- Ends the rope's return on a spring tool balancer: it rides on the rope above the tool and meets the outlet under the case.
- Datum: rope axis. The wire rope is 4 mm across and is threaded through before its eye is closed.
- Above: a plastic guide with a slot 10.4 mm wide at its face, edges rounded to 1 mm. The rope hangs 2.5 mm off the slot's centre line. The buffer must not enter the slot.
- Below: a flat metal collar, 21 mm across, which pushes the buffer up.
- The rope may arrive at 1 m/s. With no tool on, the spring keeps the buffer pressed against the guide with up to 97 N.
- Oil mist and dust, two shifts a day; hands and tools brush against it.
- One per balancer, 20,000 a year.

Metal fittings would strike the guide hard at 1 m/s, so a block of rubber takes the stop. It is nitrile, because oil mist swells natural rubber.

The top must bridge the slot on both sides of the rope. The slot's far edge, with its rounding, ends 5.2 + 1 + 2.5 = 8.7 mm from the rope. The top is 24 mm across with a 2 mm rounded edge, so its flat reaches 10 mm and lands beyond the slot. The rounded edge also keeps it from catching.

The lower face is 25 mm across and covers the 21 mm collar, so the push is spread over the collar's whole face. The buffer is 28 mm high.

The bore is 3.6 mm on a 4 mm rope. It grips, so the buffer travels with the rope and does not rattle.

The buffer is compression moulded and parted at its lower face. The slight taper toward the top lets it leave the mould, and no flash lies on the face that strikes.

CAD program (build123d, mm):

```python
"""Buffer."""

from build123d import *

ROPE_D = 4
BUFFER_D = 25
BUFFER_H = 28


def outline(corners, plane=Plane.XY):
    """A face from corners (u, v), or (u, v, radius) where they are rounded."""
    with BuildSketch(plane) as sketch:
        Polygon(*[c[:2] for c in corners], align=None)
        for u, v, radius in (c for c in corners if len(c) == 3):
            fillet(sketch.vertices().sort_by_distance((u, v, 0))[0], radius)
    return sketch.sketch


BUFFER_BORE = ROPE_D - 0.4  # grips the rope
BUFFER = [(BUFFER_BORE / 2, 0), (BUFFER_D / 2, 0), (BUFFER_D / 2 - 0.5, BUFFER_H, 2), (BUFFER_BORE / 2, BUFFER_H)]
corners = BUFFER

with BuildPart() as body:
    revolve(outline(corners, Plane.XZ))

result = body.part
```
